An ion pump needs three M6 fixing points on its 304L body, 600 a year in all, which stay in place through a 400 °C bake. Two of them each clamp the middle of a 12 mm steel side plate, whose inner face must stand 3.2 mm off the chamber wall: the plate has an 8 mm hole and, from outside, a recess 18 mm wide and 8 mm deep for a 1.6 mm washer and a 5.2 mm nut, and nothing may stand proud of its outer face; separate pegs carry its weight. The third sits on a small tab and takes the customer's safety earth lug with two 1.6 mm washers, a 0.5 mm spring washer and the same nut, all nuts being tightened to 2.5 N m.

One turned stud serves all three places. It is 304L, like the body it is welded to.

A collar 12 mm across and 3.2 mm high spaces the plate off the wall and bears on it around the 8 mm hole. Above it, plate, washer and nut end at 3.2 + 4 + 1.6 + 5.2 = 14 mm. The stud is 15 mm long, so the nut is fully engaged and the tip stays 0.2 mm below the plate's face. On the earth tab the stack ends at 12.1 mm, and 2.4 mm of full thread is left for the lug.

A relief, 4.6 mm in diameter and 2 mm long, lets the threading tool run out before the collar. It is the weakest section. At 2.5 N m the nut pulls about 2.5/(0.2 x 0.006) = 2,080 N, which over 16.6 mm² is 125 MPa; with the nut's twist it nears the cold yield of about 170. At 400 °C the yield is only about 100, so the relief can stretch slightly in the bake and the nut lose some of its clamp. All three nuts must therefore be tightened again to 2.5 N m once the pump has cooled, and before its high voltage is switched on.

The part in build123d (millimetres):

```python
"""Stud."""

from build123d import *

WIDTH = 336.4
M6 = 6
EDGE = 0.5
BODY_W = 306
SIDE_T = 12
SIDE_X = WIDTH / 2 - SIDE_T
STUD_D, STUD_SEAT, STUD_L, RELIEF_D, RELIEF_W = 12, SIDE_X - BODY_W / 2, 15, 4.6, 2


def turned(*profile):
    """A solid about z from its corners: (diameter, height) or (diameter, height, radius)."""
    with BuildPart() as part:
        with BuildSketch(Plane.XZ) as section:
            Polygon(*[(d / 2, z) for d, z, *_ in profile], align=None)
            for d, z, r in [corner for corner in profile if len(corner) == 3]:
                fillet(section.vertices().sort_by_distance((d / 2, z))[0], r)
        revolve(axis=Axis.Z)
    return part.part


result = turned((0, 0), (STUD_D, 0), (STUD_D, STUD_SEAT), (RELIEF_D, STUD_SEAT), (RELIEF_D, STUD_SEAT + RELIEF_W), (M6, STUD_SEAT + RELIEF_W), (M6, STUD_L - EDGE), (M6 - 2 * EDGE, STUD_L), (0, STUD_L))
```
